A spur's toothed wheel has to be held behind the band that grips the boot. Design the arm between them.

Positions are from the band's outer face and lower edge.

- Band: 25.4 mm high, 35.4 mm outside radius. A locating slot 8.25 mm high and 8.2 mm wide is centred 12.7 mm up; it may be entered by at most 3 mm.
- Wheel: 25.4 mm across, 2.66 mm thick, centred 33.8 mm behind and 3.8 mm up. It needs 0.4 to 0.8 mm of side play and an open path for dirt.
- Wheel pin: 4.5 mm journal entering from the outward side, then a shoulder and a 3 mm tail. The shoulder must stop against the far support's inner face.
- Load: 100 N sideways on the wheel's rearmost point.
- The outward side must be flat, to carry ornament.
- Quantity: 2,000 a year.

One piece of 7.94 mm S355 plate gives a flat face for ornament and a weldable root. It is cut to outline, then drilled and slotted in one set-up, which keeps both pin holes in line.

The root uses the band's full 25.4 mm, with a tenon 8 mm high and 2 mm long to locate it. From there the arm drops to a 4.3 mm nose radius round the pin.

A 3.2 mm slot gives the wheel 0.54 mm of side play and leaves two 2.37 mm cheeks. Its floor clears the points by 1 mm, and it is open above and below. The worst cheek section runs from the floor's lower end across the slope and is 10 mm long. One cheek taking the levered load alone sees 150 N × 18 mm / 9.4 mm³ = about 290 MPa, under S355's yield.

The near hole is 4.6 mm and the far one 3.1 mm, so the pin's shoulder meets solid metal.

The model, in OpenSCAD:

```openscad
// Shank. The origin is on the band's inner face, 3.42 mm ahead of its outer face, at the lower edge; x runs forward, z up, and the outward side faces -y.

$fn = 96;

band_h = 25.4;
band_t = 3.42;
shank_t = 7.94;
rowel_at = [-37.2, 3.8];
nose_r = 4.3;
nose_angles = [137, 312];
shank_back = [[-23, 19], [-9, 23.5]];
shank_belly = [[-26, 6.8], [-13, 6.2]];
tenon_h = 8;
tenon_l = 2;
slot_w = 3.2;
slot_x = -23.5;
rowel_d = 25.4;
rivet_hole_d = 4.6;
tail_hole_d = 3.1;
arc_steps = 48;
eps = 0.01;

function heading(a, b) = atan2(b[1] - a[1], b[0] - a[0]);

// Half the sweep of the arc from a through b to c.
function half_sweep(a, b, c) = heading(b, c) - heading(a, b);

// Half the sweep of the arc to d that runs on smoothly from the arc a, b, c.
function half_sweep_on(a, b, c, d) =
    heading(c, d) - heading(a, c) - half_sweep(a, b, c);

// Points of an arc from a towards b, without b; half is half its sweep, positive to the left.
function arc(a, b, half) = [
    for (i = [0 : arc_steps - 1])
        let (
            turn = half * i / arc_steps,
            dir = heading(a, b) - half + turn
        )
        a + norm(b - a) * sin(turn) / sin(half) * [cos(dir), sin(dir)]
];

// The shank from the side: a round nose, an arched back that sweeps up into the band, a hollow belly and the tenon.
module shank_shape() {
    ends = [for (a = nose_angles) rowel_at + nose_r * [cos(a), sin(a)]];
    top = ends[0];
    low = ends[1];
    back = shank_back[0];
    back_end = shank_back[1];
    belly = shank_belly[0];
    belly_end = shank_belly[1];
    band_top = [-band_t, band_h];
    band_low = [-band_t, 0];

    linear_extrude(shank_t, center = true) {
        polygon(concat(
            arc(top, back_end, half_sweep(top, back, back_end)),
            arc(back_end, band_top, half_sweep_on(top, back, back_end, band_top)),
            [band_top],
            arc(band_low, belly_end, -half_sweep_on(low, belly, belly_end, band_low)),
            arc(belly_end, low, -half_sweep(low, belly, belly_end)),
            arc(low, top, -(nose_angles[1] - nose_angles[0]) / 2)
        ));
        translate([-band_t, band_h / 2])
            square([2 * tenon_l, tenon_h], center = true);
    }
}

module slot() {
    translate([slot_x - rowel_d, -slot_w / 2, -band_h])
        cube([rowel_d, slot_w, 2 * band_h]);
}

module rivet_hole() {
    translate(rowel_at) {
        cylinder(d = tail_hole_d, h = shank_t + 2 * eps, center = true);
        cylinder(d = rivet_hole_d, h = shank_t / 2 + eps);
    }
}

difference() {
    rotate([90, 0, 0])
        difference() {
            shank_shape();
            rivet_hole();
        }
    slot();
}
```
